We need the running surface for the road wheels of a 13 kg machine that is towed at walking pace over courts and paving. Measure from the wheel's inner face, outward along the axle.

The wheel is a polypropylene dish. Its rim is 58.5 mm in radius with a 2.5 mm wall, open at 3 mm and closed by a flat face at 27 mm. Toward that face it narrows to 58 mm, and its corner there is rounded to 4 mm. That face has six 6 mm holes on a 100 mm circle, midway between the six spokes behind it. The holes widen inward at 20° a side. The axle stands 65 mm above the ground, and the wheel well leaves a radius of 71 mm.

A hub cap lies on the face. Three toes on it, 1 mm thick, reach a radius of 44.6 mm and need something yielding to snap under. Between the toes, three arcs of the wheel stand up from the face to 29.5 mm and reach a radius of 43.7 mm.

A kerb can bring 1,850 N on one wheel. It must never creep or peel off. Two per machine, so 6,000 a year.

I mould thermoplastic polyurethane straight onto the wheel: it resists wear, and it flows where a stretched-on ring could not go. It bonds poorly to polypropylene, so the tyre has to hold by its shape.

It covers the rim 6.75 mm thick at the crown, to a radius of 65 mm. At the inner side it hooks round the rim's open edge, 2 mm thick, in to a radius of 56 mm. At the outer side it lies 3 mm thick on the face. It also fills the six holes, and these plugs widen from 6 to 7.8 mm, so they stop creep and cannot pull out.

Its inner edge on the face is a lip at a radius of 44 mm, undercut to 44.8 mm. The cap's toes pass it with 0.6 mm of interference and rest under it.

The crown is slightly rounded. Twelve notches, up to 1.4 mm deep, break the tread's outer shoulder.

CAD program (CadQuery, mm):

```python
"""Tyre."""

import math
import cadquery as cq

THIN = 2.5  # wall of the wheel's rim and face
WHEEL_R = 65
WHEEL_W = 30
RIM_R = 58.5
TRIM_R = 44
TREAD_NOTCHES = 12
RIM_END, TYRE_KEYS, TYRE_KEY_D, TYRE_KEY_PCD = 3, 6, 6, 100  # the tyre hooks under the rim and is keyed through the wheel's face
WHEEL_FACE, WHEEL_SEAT, CAP_TOE = WHEEL_W - 3, 18, 1


def revolved(corners):
    """Revolves (radius, along) or (radius, along, fillet) corners about Z; the first corner is sharp."""
    spots = [cq.Vector(*c[:2]) for c in corners]
    profile = cq.Workplane("XZ").moveTo(*corners[0])
    for k in range(1, len(corners)):
        spot = spots[k]
        if len(corners[k]) == 2:
            profile = profile.lineTo(spot.x, spot.y)
            continue
        radius = corners[k][2]
        a = (spots[k - 1] - spot).normalized()
        b = (spots[(k + 1) % len(spots)] - spot).normalized()
        half = a.getAngle(b) / 2
        leg = radius / math.tan(half)
        start, end = spot + a * leg, spot + b * leg
        middle = spot + (a + b).normalized() * (radius / math.sin(half) - radius)
        profile = profile.lineTo(start.x, start.y).threePointArc((middle.x, middle.y), (end.x, end.y))
    return profile.close().revolve(360, (0, 0), (0, 1))


tyre = revolved([
    (RIM_R - THIN, RIM_END),
    (RIM_R - THIN + 0.1, 1),
    (WHEEL_R - 3, 1),
    (WHEEL_R - 0.3, 5, 4),
    (WHEEL_R, WHEEL_W / 2),
    (WHEEL_R - 0.4, WHEEL_W - 4.5, 6),
    (WHEEL_R - 7, WHEEL_W, 6),
    (TRIM_R + 1, WHEEL_W),
    (TRIM_R, WHEEL_FACE + CAP_TOE + 0.5),
    (TRIM_R, WHEEL_FACE + CAP_TOE + 0.1),
    (TRIM_R + 0.8, WHEEL_FACE + CAP_TOE + 0.1),
    (TRIM_R + 0.8, WHEEL_SEAT),
])
wheel_dish = revolved([(0, RIM_END), (RIM_R, RIM_END), (RIM_R - 0.5, WHEEL_FACE, 4), (0, WHEEL_FACE)])

# Dovetailed plugs between the spokes.
tyre_keys = (
    cq.Workplane("XY", origin=(0, 0, WHEEL_FACE - THIN))
    .polarArray(TYRE_KEY_PCD / 2, 30, 360, TYRE_KEYS)
    .circle(TYRE_KEY_D / 2 + THIN * math.tan(math.radians(20)))
    .extrude(THIN, taper=20)
)

notches = (
    cq.Workplane("XY", origin=(0, 0, WHEEL_W - 10))
    .polarArray(WHEEL_R + 2.4, 15, 360, TREAD_NOTCHES)
    .rect(8, 11)
    .extrude(10)
    .edges("|Z")
    .fillet(1.5)
)

result = tyre.cut(wheel_dish).union(tyre_keys).cut(notches)
```
